Between the spinning blade rows of a turbo pump, fixed blades pass the gas on downward. This part forms half of such a fixed row, for the two lower gaps. The rotor is one piece, so the halves come in from the sides. Heights are from the part's underside.
- The rotor row below ends at -0.8 mm and the row above starts at 3.8 mm. Nothing may touch them.
- The rotor turns anticlockwise, seen from above, at 80,000 rpm. Its blades here stand at 12 to 28°; the fixed ones lean the other way.
- Hub between the rows: 26 mm across.
- Spacer rings of 68 mm bore clamp the part's rim from above and below, 0.4 mm apart, inside a 71.1 mm skirt.
- Vacuum, washed parts.
- 2,000 a year. Its tool can be shared with our larger pumps.

Since a shared tool is allowed, I punch the half ring from 0.4 mm 5052-H32 sheet and lance the blades out of it. Each blade is cut free on three sides and bent up on the fourth, so blade and gas passage come from one stroke. This alloy is soft enough for that bend.

There are eleven blades, 16° apart, 5.3 mm wide and set at 28°. They rise to 2.9 mm, which leaves 0.9 mm to the row above; the row below is 0.8 mm away. The blades start at 22 mm radius. There the webs between the openings are narrowest, at about 0.9 mm, still twice the sheet's thickness.

The openings end at 33.5 mm radius, inside the spacer's bore, so the rings clamp a flat rim 1.5 mm wide. The 27 mm bore leaves 0.5 mm round the hub. A gap of 0.4 mm between the two halves keeps them from overlapping when they are slid in.

CAD program (build123d, mm):

```python
"""Lower stator."""

from build123d import *

CUT = Mode.SUBTRACT
NEST_D = 71
HUB_D = 26
STATOR_T = 0.4
STATOR_BORE = HUB_D + 1
STATOR_TIP = 33.5
SPLIT = 0.4
STATORS = {"lower": (28, 16, 22, 5.3), "upper": (42, 14.5, 18, 3.8)}  # angle, spacing, root radius, chord


def slab(dx, dy, z0, z1, x=0, y=0, mode=Mode.ADD):
    with Locations((x, y, (z0 + z1) / 2)):
        Box(dx, dy, abs(z1 - z0), mode=mode)


def half_ring(outside, inside, height, gap=0):
    with BuildSketch() as half:
        Circle(outside / 2)
        Circle(inside / 2, mode=CUT)
        split(bisect_by=Plane.ZX.offset(gap / 2))
    extrude(half.sketch, height)


def stator_blades(kind):
    """Span, and the place of each lanced blade: x is radial, and the blade rises toward +y, against the rotor's turning."""
    _, spacing, root, _ = STATORS[kind]
    span, count = STATOR_TIP - root, int(180 / spacing)
    return span, [Rot(0, 0, 90 + spacing * (k - (count - 1) / 2)) * Pos(root + span / 2, 0) * Rot(0, 0, 180) for k in range(count)]


kind = "lower"

(angle, _, _, chord), (span, places) = STATORS[kind], stator_blades(kind)
with BuildPart() as stator:
    half_ring(NEST_D, STATOR_BORE, STATOR_T, SPLIT)
    with Locations(places):
        slab(span, chord, 0, STATOR_T, mode=CUT)
        with Locations(Pos(0, -chord / 2, STATOR_T / 2) * Rot(angle, 0, 0)):
            slab(span - 0.1, chord + 0.1, -STATOR_T / 2, STATOR_T / 2, y=chord / 2 - 0.05)

result = stator.part
```
